Inside each rover wheel, a screw drive pulls a lever to stiffen the springs. This plate carries the drive on the hub, within a drum of 146 mm bore. Positions are (x, y) from the wheel's axis, seen from the drive's side.

- Hub: M5 threads at radius 66.5, at 0, 52, 102, 152, 256 and 308°.
- Drive bracket: M5 threads at (−46, 38), (−17, 38), (19, 38), (19.5, −12).
- Sensor: M3 threads at (−11, −31), (−11, 9).
- Two M3 pillars: (16, −42), (−18, −45).
- The lever passes through at 216°. It is a flat bar, spans radius 60 to 68 at its middle and reaches 69.2 at its outer corners, is 26 mm wide, and turns to 196°.
- The carriage's keel, 9.9 mm wide with corners rounded to 3.5 mm, spans y = −46 to 7.5 at x = −30. It slides from −0.3 to +22 mm, and must be stopped there.
- An 8 mm slip ring shaft enters centrally.
- The drum is held by five radial M3 screws, at 26, 90, 166, 242 and 330°, 3 mm behind the plate's face on the drive's side.
- Peak: 83 N m, 1.3 kN on the keel.
- 12 a year.

All the neighbours meet in one plane, so this is a flat disc, 145.8 mm in diameter and 6 mm thick, milled from plate.

The material is 7075-T6. The lever's curved slot, 11 mm wide, leaves a rim of only 2.6 mm, and the drum's M3 threads in the edge have 1.5 mm above and below them.

A straight slot, 10 mm wide and 75.8 mm long, guides the keel. It is 22.3 mm longer than the keel, so its ends are the travel stops and no separate ones are needed. If the motor runs the keel against an end, the flat between the keel's rounded corners takes the push: 1.3 kN on 2.9 × 6 mm is 75 MPa, well below what 7075-T6 yields at.

The screws to the hub are countersunk from the drive's side, those to bracket and sensor from the back. Both faces thus stay flat, and nothing fouls the carriage. At peak the hub screws carry both the pull and its torque. The pull passes 83 / 1.3 = 64 mm from the axis, so 74 mm from the screws' own centre at (10, 5), and makes 96 N m there. The squares of the screws' distances from that centre add up to 25 770 mm². The screw at 152°, 73 mm away, carries most: at most 1300 / 6 + 96 000 × 73 / 25 770 = 489 N, which is little for an M5. Two 28 mm holes lighten the side where little is mounted.

CAD program (FreeCAD, mm):

```python
"""Preload plate."""

import math
import FreeCAD as App
import Part
from FreeCAD import Vector

CENTRE = [(0, 0)]


def polar(r, angle):
    return r * math.cos(math.radians(angle)), r * math.sin(math.radians(angle))


def grid(xs, ys):
    return [(x, y) for x in xs for y in ys]


PITCH = {3: 0.5, 4: 0.7, 5: 0.8, 6: 1}
CLEAR = {3: 3.4, 4: 4.5, 5: 5.5, 6: 6.6}
PRELOAD_RANGE = 20
PLATE_T = 6
DRUM_BORE = 146
PLATE_D = DRUM_BORE - 0.2
LEVER_ANGLE = 216
SLOT_R = 64.8
SLOT_W = 11
SLOT_STOP = 8.5
LUG_ANGLES, LUG_R = (256, 308, 0, 52, 102, 152), 66.5
DRUM_SCREW_ANGLES, DRUM_SCREW_Z = (26, 90, 166, 242, 330), -PLATE_T / 2
PILLARS = [(16, -42), (-18, -45)]
POT_X = -11
BRACKET_BOLTS, POT_BOLTS = [(-46, 38), (-17, 38), (19, 38), (19.5, -12)], grid([POT_X], (-31, 9))
SCREW_X = -30
KEEL_FROM = -46
KEEL_TO = 7.5
KEEL_W = 10
KEEL_TRAVEL = [-0.3, 22]


def block(x0, x1, y0, y1, start, end, r):
    box = Part.makeBox(x1 - x0, y1 - y0, end - start, Vector(x0, y0, start))
    upright = [e for e in box.Edges if e.BoundBox.ZLength > (end - start) / 2]
    return box.makeFillet(r, upright)


def bore(shape, d, start, end, at=CENTRE):
    for x, y in at:
        shape = shape.cut(Part.makeCylinder(d / 2, abs(end - start), Vector(x, y, min(start, end))))
    return shape


def cone(shape, d, depth, way, face, at=CENTRE):
    for x, y in at:
        shape = shape.cut(Part.makeCone(d / 2, d / 2 - depth, depth, Vector(x, y, face), way))
    return shape


def countersunk(shape, m, start, end, at=CENTRE):
    """For ISO 10642 heads."""
    shape = bore(shape, CLEAR[m], start, end, at)
    way = Vector(0, 0, 1 if end > start else -1)
    return cone(shape, 2.24 * m, 0.62 * m, way, start, at)


def radial_holes(shape, d, r, depth, angles, z):
    for a in angles:
        shape = shape.cut(Part.makeCylinder(d / 2, 2 * depth, Vector(*polar(r - depth, a), z), Vector(*polar(1, a), 0)))
    return shape


def lever_slot(first, last, start, end):
    def point(r, angle):
        return Vector(*polar(r, angle), start)

    middle = (first + last) / 2
    inner, outer = SLOT_R - SLOT_W / 2, SLOT_R + SLOT_W / 2
    first_tip = point(SLOT_R, first) - Vector(*polar(SLOT_W / 2, first + 90), 0)
    last_tip = point(SLOT_R, last) + Vector(*polar(SLOT_W / 2, last + 90), 0)
    arcs = [
        Part.Arc(point(outer, first), point(outer, middle), point(outer, last)),
        Part.Arc(point(outer, last), last_tip, point(inner, last)),
        Part.Arc(point(inner, last), point(inner, middle), point(inner, first)),
        Part.Arc(point(inner, first), first_tip, point(outer, first)),
    ]
    wire = Part.Wire([arc.toShape() for arc in arcs])
    return Part.Face(wire).extrude(Vector(0, 0, end - start))


plate = Part.makeCylinder(PLATE_D / 2, PLATE_T, Vector(0, 0, -PLATE_T))
plate = plate.cut(lever_slot(LEVER_ANGLE - SLOT_STOP - PRELOAD_RANGE - 1, LEVER_ANGLE + SLOT_STOP, -PLATE_T, 0))
plate = plate.cut(block(SCREW_X - KEEL_W / 2, SCREW_X + KEEL_W / 2, KEEL_FROM + KEEL_TRAVEL[0], KEEL_TO + KEEL_TRAVEL[1], -PLATE_T, 0, r=3.5))
plate = countersunk(plate, 5, 0, -PLATE_T, [polar(LUG_R, a) for a in LUG_ANGLES])
plate = countersunk(plate, 5, -PLATE_T, 0, BRACKET_BOLTS)
plate = countersunk(plate, 3, -PLATE_T, 0, POT_BOLTS)
plate = bore(plate, 3, -PLATE_T, 0, PILLARS)
plate = bore(plate, 8, -PLATE_T, 0)
plate = bore(plate, 28, -PLATE_T, 0, [(42, 17), (42, -17)])
for d, depth in ((3, 7), (3 - PITCH[3], 8.5)):
    plate = radial_holes(plate, d, PLATE_D / 2, depth, DRUM_SCREW_ANGLES, DRUM_SCREW_Z)

result = plate
Part.show(result)
```
